A welding torch's bracket has to come off a robot's tool flange and go back in the same place. This adapter sits between them. Datum: the flange's face, on its axis; distances away from the robot.

- Flange: 50 mm across, 25 mm recess 4 mm deep, four M6 threads, 9 mm deep, on a 40 mm circle at 45°. A 6 mm dowel at radius 20, on the 0° line, stands out 14 mm.
- Bracket: a slit clamp with a 22 mm bore, 18 mm long, 46 mm across outside. It rests flat on the adapter and has its own hole for the dowel.
- Peak loads: 29 N m bending, 23 N m twisting.
- Spatter and heat near the arc.
- 1,500 a year.

The bracket clamps on a 21.98 mm stub, 18 mm long. Bending stress at its root is 29,000 / (π × 22³ / 32) = 28 MPa, so 6061-T6 aluminium is strong enough and keeps weight off the wrist. The part is turned from bar, then drilled and countersunk on the mill.

A 3 mm pilot centres it in the flange's recess. The plate is 8.5 mm thick, so the dowel passes through a 6.1 mm hole and still enters the bracket by 5.5 mm. One pin thus sets the direction of both pieces.

The bracket lies partly over the screws, so the four M6 heads are countersunk flush. Each countersink is 13.4 mm wide and reaches radius 26.7. That is why the plate is 56 mm across: at the flange's own 50 mm the countersinks would break through its edge.

The model, in CadQuery:

```python
"""Torch mount."""

import cadquery as cq

CLEAR = 6.6  # ISO 273, medium
SINK = 13.44  # ISO 10642 heads
LEAD = 0.5  # lead-in chamfer, and the break on machined edges that a hand meets

FIT = 0.04
TOOL_FLANGE_RECESS, TOOL_FLANGE_RING = 25, 40  # ISO 9409-1-40-4-M6
MOUNT_D, MOUNT_T, MOUNT_STUB, MOUNT_LENGTH, MOUNT_PILOT = 56, 8.5, 22, 18, 3
MOUNT_DOWEL = 6.1

pilot_r = (TOOL_FLANGE_RECESS - FIT) / 2
flange_r = MOUNT_D / 2
stub_r = (MOUNT_STUB - 0.02) / 2
top = MOUNT_T + MOUNT_LENGTH

MOUNT_BLANK = [
    (0, -MOUNT_PILOT),
    (pilot_r - LEAD, -MOUNT_PILOT),
    (pilot_r, -MOUNT_PILOT + LEAD),
    (pilot_r, 0),
    (flange_r - LEAD, 0),
    (flange_r, LEAD),
    (flange_r, MOUNT_T - LEAD),
    (flange_r - LEAD, MOUNT_T),
    (stub_r, MOUNT_T),
    (stub_r, top - LEAD),
    (stub_r - LEAD, top),
    (0, top),
]

flange_face = cq.Workplane("XY", origin=(0, 0, MOUNT_T))

result = (
    cq.Workplane("XZ")
    .polyline(MOUNT_BLANK)
    .close()
    .revolve(360, (0, 0), (0, 1))
    .copyWorkplane(flange_face)
    .polarArray(TOOL_FLANGE_RING / 2, 45, 360, 4)
    .cskHole(CLEAR, SINK, 90)
    .copyWorkplane(flange_face)
    .pushPoints([(TOOL_FLANGE_RING / 2, 0)])
    .hole(MOUNT_DOWEL)
)
```
